Please design the last gear of a slow toy drive. It sits inside a gearbox and turns a cam outside it, at 6 rpm.

All positions are in mm along its axis from the gearbox's joint. A fixed 2 mm steel shaft runs through from a boss whose face is at 0, and ends at 13.4. The outer wall, of ABS, lies from 12.2 to 13.4 and has a 6.35 hole. The cam lies from 13.8 to 18.4 and has a hexagon bore, 4.95 across flats. The driving pinion has 8 teeth of module 0.8 at 25°, shifted by +0.3 modules, from 4.7 to 12.0. Its axis is 15.2 away, and the step is 3.75 to 1. The motor lies beside the gear: its flat side is at 7.55, and below that its end boss comes within 2.5 of the gear's axis.

Worst case, the cam needs 280 mN m, and its follower pushes it sideways with 50 N at 17.4. Greased. One per toy, 200,000 toys a year.

The sideways push acts outside the wall, so the bearing matters more than the teeth. A 6.2 mm journal runs in the wall's hole. With the far end held on the steel shaft, it carries 50 × 17.2 / 12.6 = 68 N, or 9 MPa on 1.2 mm of wall. Acetal on greased ABS takes that at 6 rpm.

The step asks for 30 teeth, shifted inward to suit the pinion. At 280 mN m a tooth carries 23 N on 4 mm, about 21 MPa.

A 4 mm sleeve reaches back to 0.2 mm from the boss, and a 7.8 mm collar stops 0.1 mm short of the wall. Between them they set the gear's end play. The cam is pressed on a 5 mm hexagon, which carries the torque on its flats.

One acetal moulding does all this. The gear is dished from the cam's side, which leaves a web and a rim of about 2 mm that cool evenly. The bore is straight for the first 7.7 mm, where it runs on the shaft, and from there widens slightly toward the cam, so its core draws easily.

The part in CadQuery (millimetres):

```python
"""Cam gear. The last gear, with its thrust collar, its journal and the hexagon for the cam."""

import math
import cadquery as cq

DRAFT = 1.0
WIRE = 2.0
RUN = 0.15  # a steel shaft's play in a moulded hole
MODULE = 0.5
BACKLASH = 0.1
PINION = 10
STOUT, STOUT_SHIFT = 25, 0.3  # pressure angle, and shift in modules: outward on the pinion, inward on this gear
WORM_WHEEL = 24
IDLER = 40
CAM_MODULE, IDLER_PINION, CAM_GEAR = 0.8, 8, 30
LAY_Z = 28.5
WORM_R = 2.5
WORM_AT, CAM = (-32.15, LAY_Z + WORM_R + MODULE * WORM_WHEEL / 2), (-18.8, 43.5)
BOX_WALL = 1.2
BOX_RIGHT = 13.4
CLOSE = 0.1
CAM_GEAR_Y = (7.9, 11.9)
CAM_Y = (13.8, 18.4)
CAM_KEY = 5
HUB_D = 6.2


def polar(centre, r, way):
    return (centre[0] + r * math.cos(math.radians(way)), centre[1] + r * math.sin(math.radians(way)))


def way_to(a, b):
    return math.degrees(math.atan2(b[1] - a[1], b[0] - a[0]))


def meet(a, ra, b, rb, side):
    """The point ra from a and rb from b, to the left (1) or right (-1) of the line a to b."""
    d = math.dist(a, b)
    return polar(a, ra, way_to(a, b) + side * math.degrees(math.acos((ra * ra + d * d - rb * rb) / (2 * ra * d))))


IDLER_AT = meet(WORM_AT, MODULE * (PINION + IDLER) / 2, CAM, CAM_MODULE * (IDLER_PINION + CAM_GEAR) / 2, 1)


def level(y):
    return cq.Workplane("XZ", origin=(0, y, 0))


def post(d, start, end, draft=0.6):
    """A round boss or core pin, d across at start and narrowing toward end."""
    high = abs(end - start)
    return cq.Workplane(obj=cq.Solid.makeCone(
        d / 2, d / 2 - high * math.tan(math.radians(draft)), high,
        cq.Vector(0, start, 0), cq.Vector(0, end - start, 0)))


def teeth(module, count, start, end, way=0, shift=0, angle=20, backlash=BACKLASH):
    """A spur gear with involute teeth, one of them pointing that way."""
    pitch, slant = module * count / 2, math.radians(angle)
    root, middle, tip = (pitch + module * step for step in (shift - 1.2, shift, min(shift + 0.95, 1.15)))
    base, thick = pitch * math.cos(slant), math.pi / 2 + 2 * shift * math.tan(slant) - backlash / module
    involute = lambda a: math.tan(a) - a
    half = lambda r: math.degrees(thick / count + involute(slant) - involute(math.acos(min(base / r, 1))))
    at = lambda r, side, k: polar((0, 0), r, way + 360 * k / count + side * half(r))
    outline = level(start).moveTo(*at(root, -1, 0))
    for k in range(count):
        outline = (
            outline.threePointArc(at(middle, -1, k), at(tip, -1, k))
            .lineTo(*at(tip, 1, k))
            .threePointArc(at(middle, 1, k), at(root, 1, k))
        )
        if k < count - 1:
            outline = outline.lineTo(*at(root, -1, k + 1))
    return outline.close().extrude(start - end)


journal = post(4, CAM_GEAR_Y[0], 0.2)
recess = post(17.5, CAM_GEAR_Y[1] + 0.1, CAM_GEAR_Y[0] + 2, draft=3)
collar = post(HUB_D + 1.6, CAM_GEAR_Y[0] + 1, BOX_RIGHT - BOX_WALL - CLOSE)
hub = level(CAM_GEAR_Y[1]).circle(HUB_D / 2).extrude(CAM_GEAR_Y[1] - CAM_Y[0])
key = level(CAM_Y[0]).polygon(6, 2 * CAM_KEY / math.sqrt(3)).extrude(CAM_Y[0] - CAM_Y[1])

gear = (
    teeth(CAM_MODULE, CAM_GEAR, *CAM_GEAR_Y, way_to(CAM, IDLER_AT) + 180 / CAM_GEAR, -STOUT_SHIFT, STOUT)
    .union(journal)
    .cut(recess)
    .union(collar)
    .union(hub)
    .union(key)
    .cut(level(0).circle((WIRE + RUN) / 2).extrude(40, both=True))
    .cut(post(WIRE + RUN, CAM_GEAR_Y[0], 20, draft=-DRAFT))
)

result = gear
```
